- Carries a wafer fork's mount along a rail, and passes vacuum to it.
- Datum: top of two guide blocks, rail's centre line, middle between them.
- Blocks: at ±23 mm; M3 threads at ±5 mm along, ±7.5 mm across.
- Fork mount: foot 10 mm up, 23 mm in front. To the left, M3 screws at 60 and 51 mm, 3 mm dowels at 66 and 45 mm, vacuum port at 39 mm with a 3 x 1 mm O-ring.
- Cover: underside 7.5 mm up; open only from 18 to 32.5 mm in front.
- Vacuum tube: from the left, 24 mm in front, 3.1 mm down, on an M3 barb with 5 mm flats.
- Drive belt: its back runs 14.25 mm in front, 2.6 mm down, clamped from below by two M2.5 screws 9.2 mm apart.
- Stops: 1.5 mm in front, 2 mm up; travel 194 mm.
- Load: about 0.4 N m from fork and wafer.
- Cleanroom; 60 a year.

The cover leaves 7.5 mm over the blocks, so the body is a 6 mm plate. Only a neck, 36 x 8 mm, rises through the slot to the mount. It holds screws, dowels and port in one row, since the slot has no width for two.

Below the plate are a pad for the belt and a small tower for the tube's barb. The tower's face is 36 mm left and the port above is 39 mm left, so a vertical hole would miss the tower. The passage is drilled at 40 degrees from the O-ring's seat and meets the barb's drilling inside. It starts on a small spot face, as a drill would wander on a slope. A shallow recess under the plate lets a spanner reach the barb.

The plate's rear left corner is cut away, so the left stop strikes 18 mm inside the end and the neck can run on past it. All of it is milled in 6061, with the blocks' seat and the belt's pad from one set-up.

The part in OpenSCAD (millimetres):

```openscad
// Carriage. A slanted passage joins the tube's port to the seal on the neck.

$fn = 96;
eps = 0.01;

BLOCK_GRIP = 2.5;
BLOCK_HOLES = [for (i = [-1, 1], j = [-1, 1]) [5 * i, 7.5 * j]];
ARM_BLOCKS = [-23, 23];
CLEARANCE = 3.4;  // M3
COUNTERBORE = 6;

DOWEL_PRESS = 0.02;
REAM_STOCK = 0.2;
PASSAGE = 2;
SEAL_SEAT = [5.4, 0.75];  // O-ring 3 x 1: diameter, depth; squeezed 25% when the faces meet
PORT_DRILL = 2.5;  // M3 air port
SMALL_PORT_TAP = 4;

CLAMP_L = 16;
CLAMP_W = 14;
CLAMP_PITCH = 9.2;
CLAMP_M = 2.5;
CLAMP_THREAD_PITCH = 0.45;
CLAMP_TAP = 5.5;
TOWER_L = 12;
TOWER_W = 8;

CARRIAGE_XS = [-69, 38];
CARRIAGE_T = 6;
CARRIAGE_FRONT = -28;
CARRIAGE_BACK = 10.5;
CARRIAGE_REBATE = 6.5;  // the rear row of screws sits in the rebate
CARRIAGE_NOTCH_X = -51;
CARRIAGE_NOTCH_Y = -10.5;
CARRIAGE_NOTCH_R = 4.5;

INLET_DRILLED = 9;
PASSAGE_LEAN = 40;
PASSAGE_L = 17;
SPANNER_ROOM = [6, 16, 2.5];  // over the inlet's barb: long, wide, deep
SPANNER_ROOM_R = 2;
SPOT_FACE_D = 2.3;  // square to the passage; its mouth lies within the O-ring's bore
SPOT_FACE_DEEP = 1.2;

NECK_L = 36;
NECK_W = 8;
MOUNT_SCREW_M = 3;
MOUNT_SCREW_XS = [-60, -51];
MOUNT_DOWEL_XS = [-66, -45];
MOUNT_DOWEL_D = 3;
MOUNT_DOWEL_L = 8;
MOUNT_DOWEL_PROUD = 3.5;

port = [-39, -23, 10];
inlet = [-36, -24, -3.1];
pad = [0, -14.25, -2.58];

module block(xs, ys, zs) {
    translate([xs[0], ys[0], zs[0]])
        cube([xs[1] - xs[0], ys[1] - ys[0], zs[1] - zs[0]]);
}

function span(size, middle = 0) = [middle - size / 2, middle + size / 2];

// Flat-bottomed or through hole, down from z = 0.
module bore(d, depth) {
    translate([0, 0, -depth])
        cylinder(d = d, h = depth + eps);
}

module drill(d, depth) {
    rotate_extrude()
        polygon([[0, eps], [d / 2, eps], [d / 2, -depth], [0, -depth - 0.3 * d]]);
}

module plate_outline() {
    r = CARRIAGE_NOTCH_R;
    polygon(concat(
        [
            [CARRIAGE_XS[0], CARRIAGE_FRONT],
            [CARRIAGE_XS[1], CARRIAGE_FRONT],
            [CARRIAGE_XS[1], CARRIAGE_BACK],
            [CARRIAGE_NOTCH_X, CARRIAGE_BACK]
        ],
        [for (a = [0:3:90])
            [CARRIAGE_NOTCH_X - r + r * cos(a), CARRIAGE_NOTCH_Y + r - r * sin(a)]],
        [[CARRIAGE_XS[0], CARRIAGE_NOTCH_Y]]
    ));
}

module spanner_room() {
    r = SPANNER_ROOM_R;
    translate([0, 0, -eps])
        linear_extrude(SPANNER_ROOM[2] + eps)
            hull()
                for (x = [inlet[0] - SPANNER_ROOM[0] + r, inlet[0] - r],
                     y = [inlet[1] - SPANNER_ROOM[1] / 2 + r, inlet[1] + SPANNER_ROOM[1] / 2 - r])
                    translate([x, y]) circle(r);
}

module plate() {
    difference() {
        linear_extrude(CARRIAGE_T) plate_outline();
        block([CARRIAGE_XS[0] - 1, CARRIAGE_XS[1] + 1],
              [CARRIAGE_BACK - CARRIAGE_REBATE, CARRIAGE_BACK + 1],
              [BLOCK_GRIP, CARRIAGE_T + 1]);
        spanner_room();
    }
}

module carriage_blank() {
    plate();
    // neck
    block([CARRIAGE_XS[0], CARRIAGE_XS[0] + NECK_L], span(NECK_W, port[1]), [CARRIAGE_T - eps, port[2]]);
    // tower
    block([inlet[0], inlet[0] + TOWER_L], span(TOWER_W, inlet[1]), [inlet[2] - 4, eps]);
    // belt clamp pad
    block(span(CLAMP_L), span(CLAMP_W, pad[1]), [pad[2], eps]);
}

module block_screw_holes() {
    for (x = ARM_BLOCKS, p = BLOCK_HOLES)
        translate([x + p[0], p[1], BLOCK_GRIP]) {
            bore(CLEARANCE, BLOCK_GRIP + eps);
            cylinder(d = COUNTERBORE, h = CARRIAGE_T);
        }
}

module clamp_screw_holes() {
    for (s = [-1, 1])
        translate(pad + [0, s * CLAMP_PITCH / 2, 0])
            rotate([180, 0, 0]) {
                bore(CLAMP_M, CLAMP_TAP);
                drill(CLAMP_M - CLAMP_THREAD_PITCH, CLAMP_TAP + 2 * CLAMP_THREAD_PITCH);
            }
}

module mount_holes() {
    for (x = MOUNT_SCREW_XS)
        translate([x, port[1], port[2]])
            bore(MOUNT_SCREW_M, port[2] + eps);
    depth = MOUNT_DOWEL_L - MOUNT_DOWEL_PROUD;
    for (x = MOUNT_DOWEL_XS)
        translate([x, port[1], port[2]]) {
            bore(MOUNT_DOWEL_D - DOWEL_PRESS, depth);
            drill(MOUNT_DOWEL_D - REAM_STOCK, depth + 0.5);
        }
}

module air_way() {
    // M3 port
    translate(inlet)
        rotate([0, -90, 0]) {
            bore(3, SMALL_PORT_TAP);
            drill(PORT_DRILL, INLET_DRILLED);
        }
    translate(port)
        bore(SEAL_SEAT[0], SEAL_SEAT[1]);
    translate(port - [0, 0, SEAL_SEAT[1]])
        rotate([0, -PASSAGE_LEAN, 0])
            translate([0, 0, 1]) {
                bore(SPOT_FACE_D, SPOT_FACE_DEEP + 1);
                drill(PASSAGE, PASSAGE_L + 1);
            }
}

difference() {
    carriage_blank();
    block_screw_holes();
    clamp_screw_holes();
    mount_holes();
    air_way();
}
```
